This is the cross-member at the top of a lift truck's fixed mast frame. Its front face is fixed; the rising fork carriage passes 7 mm ahead of it. Its two ends join arms 12.7 thick whose outer faces are 670 apart.

Two lugs on its rear hold the lifting chains, 280 either side of centre. Each chain pulls up with 7.8 kN, 71 behind the front face. The lugs' undersides are 1,724 above the floor. Sheaves with a 100 rim come down over the bar to 1,796, and mustn't touch it.

A crane eye sits on top at the centre, and lifts the whole truck, 10.8 kN. A position sensor goes on the rear with two M5 screws, 170 and 242 left of centre and 1,756 up. A small cable tab sits near the right end. We build 100 trucks a year.

Two loads size this bar. The crane lift bends it: 10.8 kN x 657 / 4 = 1,770 N m between the arms. The chains twist its ends, because they pull 63 behind its middle: 7.8 kN x 63 = 490 N m.

I choose S355 flat plate, 65 high and 15.88 thick. The lift then gives 159 MPa in bending. The chains give 106 MPa of shear; in 12.7 plate it would be about 160, too much for a welded part that sees every lift.

The height runs from 1,724, level with the chain lugs' undersides, to 1,789, which leaves 7 under the sheaves. The length of 670 ends flush with the arms.

It is a plain laser-cut rectangle. The only holes are the sensor's two M5 threads, tapped through; lugs, eye and tab are welded on.

The model, in build123d:

```python
"""Tie bar. x = 0 is the truck's centre, y is the height above the floor, and z runs rearward from the front face."""

import math
from build123d import *

T16 = 15.88
OUTER_X = 335
TIE_Z = (1724, 1789)
WIRE_AT = (-228, -298)


def ring(count, radius, start=0.0, about=(0, 0)):
    """Points evenly spaced on a circle."""
    return [(about[0] + radius * math.cos(a), about[1] + radius * math.sin(a)) for a in (math.radians(start + k * 360 / count) for k in range(count))]


def outline(*points):
    """A closed sketch through (u, v) corners; (u, v, r) rounds that corner."""
    spots, marks = [Vector(p[0], p[1]) for p in points], []
    for k, point in enumerate(points):
        here = spots[k]
        back, on = (spots[k - 1] - here).normalized(), (spots[(k + 1) % len(spots)] - here).normalized()
        if len(point) < 3 or not point[2]:
            marks.append((here, None, here))
            continue
        half = math.radians(back.get_angle(on)) / 2
        reach, rise = point[2] / math.tan(half), point[2] / math.sin(half) - point[2]
        marks.append((here + back * reach, here + (back + on).normalized() * rise, here + on * reach))
    with BuildSketch() as sketch:
        with BuildLine():
            for (start, middle, end), following in zip(marks, marks[1:] + marks[:1]):
                if middle is not None:
                    ThreePointArc(start, middle, end)
                if (following[0] - end).length > 1e-4:
                    Line(end, following[0])
        make_face()
    return sketch.sketch


def oblong(u, v, radius=0):
    """A rectangle between the limits u and v."""
    return outline((u[0], v[0], radius), (u[1], v[0], radius), (u[1], v[1], radius), (u[0], v[1], radius))


def slab(sketch, start, end, on=Plane.XY, mode=Mode.ADD):
    """Extrudes a sketch on a plane, between two offsets from it."""
    extrude(on.offset(start) * sketch, end - start, dir=on.z_dir, mode=mode)


def block(x, y, z, radius=0, mode=Mode.ADD):
    slab(oblong(x, y, radius), *z, mode=mode)


def boss(diameter, z, points=((0, 0),), on=Plane.XY, mode=Mode.ADD):
    """Cylinders on a plane, between the offsets z."""
    with Locations(*[on.location * Pos(*p[:2], sum(z) / 2) for p in points]):
        Cylinder(diameter / 2, abs(z[1] - z[0]), mode=mode)


def holes(diameter, points=((0, 0),), on=Plane.XY, z=(-2500, 2500)):
    boss(diameter, z, points, on, Mode.SUBTRACT)


with BuildPart() as part:
    block((-OUTER_X, OUTER_X), TIE_Z, (0, T16))
    holes(5, ring(2, 36, 0, (WIRE_AT[0] + 22, sum(TIE_Z) / 2)))

result = part.part
```
